- Left wall of a roll-top desk's upper case. It guides one end of the slatted curtain from the front of the desktop, up, back and down behind a letter rack.
- Datum: wall's inner face; heights from the desktop; y from the front.
- Curtain: slats 17 wide, 8 thick, ends 11 mm past the inner face. A 48 mm lift rail leads it on two 9 mm rollers, 32 apart, starting at y 23. The tail drops through the desktop between y 681 and 697.
- Keep clear: rack, y 380 to 574, 215 high.
- Cap on top at 310, with 8 mm dowels at y 570 and 640. Below, dowels at y 120 and 580 and 5 mm screws at y 200 and 500. All lie 19 mm out from the inner face.
- Back panel, 6 thick, at y 697 to 703, loose, 7.5 mm past the inner face.
- Room: 36 mm outward, 710 deep.
- The roll should move with 45 N. The writer wants light from the side. The outside is on show.
- 60 a year.

For light I keep the front low: the edge follows an S, 140 mm high at y 100, before it climbs to the cap. The track runs 23 mm inside that edge, so one curve serves both.

The groove is 9.6 mm wide, which gives a slat 1.6 mm of play, and 12 deep, 1 mm more than the slat's end needs. Its tightest bend has a 64 mm radius, where a slat stands only 17²/(8 x 64) = 0.6 mm off the curve. The rear sweep, of 285 mm, carries the curtain over the rack. Both ends are open, so the curtain can be fed in. The track stays bare, for wax.

The wall is mahogany, glued up from strips to one 32 mm board and routed. Outside it has a sunk, fielded panel and three flutes along the edge. The panel is at most 9 mm deep, which leaves 11 mm where the track passes behind it. A separate 8 mm deep groove takes the back panel.

The part in CadQuery (millimetres):

```python
"""Left case side. The inner face is at x = 0."""

import cadquery as cq
from math import atan2, cos, pi, sin, tan

FIT = 0.2
TONGUE = 8
DOWEL_L = 50
DOWEL_HOLE = 8.1
STICKING = 4
SLOT_Y = (671, 697)
SIDE_T, SIDE_X, SIDE_H, SIDE_D = 32, 636, 310, 708
S_CURVE = [(0, 122, 87), (217, 160, 170), (329, SIDE_H, 110)]  # corners (y, z, radius)
SUNK = [(66, 56, 5), (66, 86, 22), (240, 117, 200), (352, 262, 55), (640, 262, 5), (640, 56, 5)]
FIELD = [(205, 86), (305, 150), (372, 232), (610, 232), (610, 86)]
SUNK_DEEP, FIELD_DEEP, LEDGE = 9, 6, 4
REED_D, REED_DEEP, REED_PITCH, REED_ENDS = 5, 1.5, 8, (18, 395)
SIDE_DOWEL_Y, SIDE_SCREW_Y, CAP_DOWEL_Y, SIDE_DOWEL = (120, 580), (200, 500), (570, 640), 35
FIXING_X = SIDE_X + 19
CASE_BACK_T = 6
CASE_BACK_Y = SLOT_Y[1]
SINK = 23  # middle of the track, below the edge of the side
TRACK_W, TRACK_DEEP, REAR_R, DROP_Y = 9.6, 12, 285, 687
PITCH = 17


def drill(body, lots):
    """Holes with a twist drill's point, each lot as (points, the way the face looks, diameter, depth)."""
    for points, out, d, depth in lots:
        into = cq.Vector(out) * -1
        for p in points:
            body = body.cut(cq.Solid.makeCylinder(d / 2, depth, cq.Vector(p), into))
            body = body.cut(cq.Solid.makeCone(d / 2, 0, 0.3 * d, cq.Vector(p) + into * depth, into))
    return body


BELOW, ABOVE = (0, 0, -1), (0, 0, 1)


def legs_of(corners):
    """The straights and arcs of a line with rounded corners, each as (length, turn)."""
    points, legs = [cq.Vector(*c[:2]) for c in corners], []
    at = points[0]
    for a, b, c, (_, _, r) in zip(points, points[1:], points[2:], corners[1:]):
        u, v = (b - a).normalized(), (c - b).normalized()
        turn = atan2(u.cross(v).z, u.dot(v))
        reach = r * tan(abs(turn) / 2)
        legs += [((b - u * reach - at).Length, 0), (r * abs(turn), turn)]
        at = b + v * reach
    return legs


LEGS = legs_of([(0, 0), *S_CURVE, (DROP_Y + SINK, SIDE_H, REAR_R + SINK), (DROP_Y + SINK, 0)])
LEGS.append((PITCH, 0))  # the track is open at both ends


def track(s, sink=SINK):
    """The point s along the line that lies sink inside the edge of the side."""
    y, z, heading = sink, 0, pi / 2
    for length, turn in LEGS:
        length += sink * turn
        run = min(s, length)
        half = turn * run / length / 2
        chord = 2 * length / turn * sin(half) if turn else run
        y, z, heading, s = y + chord * cos(heading + half), z + chord * sin(heading + half), heading + 2 * half, s - run
    return y, z


def track_edges(sink, legs=len(LEGS), start=0):
    edges, s = [], 0
    for length, turn in LEGS[:legs]:
        a, s = max(s, start), s + length + sink * turn
        points = [cq.Vector(0, *track(t, sink)) for t in (a, (a + s) / 2, s)]
        edges.append(cq.Edge.makeThreePointArc(*points) if turn else cq.Edge.makeLine(*points[::2]))
    return edges


def extruded(edges, amount):
    return cq.Workplane("YZ").add(cq.Wire.assembleEdges(edges)).toPending().extrude(amount)


def sunk(deep, inset=0):
    outline = cq.Workplane("YZ", origin=(SIDE_T - deep, 0, 0)).polyline([c[:2] for c in SUNK]).close()
    if inset:
        outline = outline.offset2D(-inset, "intersection")
    pocket = outline.extrude(deep)
    for y, z, r in SUNK:
        corner = cq.selectors.NearestToPointSelector((SIDE_T - deep / 2, y, z))
        pocket = pocket.edges(corner).fillet(max(r - inset, SUNK[0][2]))
    return pocket


def side_holes():
    x = FIXING_X - SIDE_X
    return [
        ([(x, y, 0) for y in SIDE_DOWEL_Y], BELOW, DOWEL_HOLE, SIDE_DOWEL + 1),
        ([(x, y, 0) for y in SIDE_SCREW_Y], BELOW, 3.5, SIDE_DOWEL + 2),
        ([(x, y, SIDE_H) for y in CAP_DOWEL_Y], ABOVE, DOWEL_HOLE, DOWEL_L / 2 + 1),
    ]


REED_X = [SIDE_T / 2 + i * REED_PITCH for i in (-1, 0, 1)]

# Frame and panel are cut from one board of joined strips
edge = track_edges(0, 6)
rest = cq.Wire.makePolygon(
    [edge[-1].endPoint(), cq.Vector(0, SIDE_D, SIDE_H), cq.Vector(0, SIDE_D, 0), cq.Vector(0, 0, 0)]
)
side = extruded(edge + rest.Edges(), SIDE_T)

a, b = track_edges(SINK - TRACK_W / 2), track_edges(SINK + TRACK_W / 2)
ends = [
    cq.Edge.makeLine(a[0].startPoint(), b[0].startPoint()),
    cq.Edge.makeLine(a[-1].endPoint(), b[-1].endPoint()),
]
side = side.cut(extruded([*a, ends[1], *b[::-1], ends[0]], TRACK_DEEP))

case_back = cq.Workplane("XY").box(TONGUE, CASE_BACK_T + FIT, SIDE_H, centered=False)
side = side.cut(case_back.translate((0, CASE_BACK_Y - FIT / 2, 0)))

side = side.cut(sunk(FIELD_DEEP)).cut(sunk(SUNK_DEEP, LEDGE))
rim = side.faces(">X").val().innerWires()[0].Edges()
side = side.newObject(rim).chamfer(STICKING)

field = (
    cq.Workplane("YZ", origin=(SIDE_T - SUNK_DEEP, 0, 0))
    .moveTo(*FIELD[0])
    .threePointArc(FIELD[1], FIELD[2])
    .lineTo(*FIELD[3])
    .lineTo(*FIELD[4])
    .close()
    .extrude(SUNK_DEEP - FIELD_DEEP)
)
side = side.union(field)

line = track_edges(REED_DEEP - REED_D / 2, 6, REED_ENDS[0])
last = line[-1].endPoint()
line.append(cq.Edge.makeLine(last, cq.Vector(0, REED_ENDS[1], last.z)))
first, last = line[0].startPoint().toTuple(), line[-1].endPoint().toTuple()
reed = [
    cq.Workplane("XY", origin=first).circle(REED_D / 2).sweep(cq.Wire.assembleEdges(line)),
    cq.Workplane("XY", origin=first).sphere(REED_D / 2),
    cq.Workplane("XZ", origin=last).sphere(REED_D / 2),
]
for x in REED_X:
    for tool in reed:
        side = side.cut(tool.translate((x, 0, 0)))

side = drill(side, side_holes())

result = side.mirror("YZ")
```
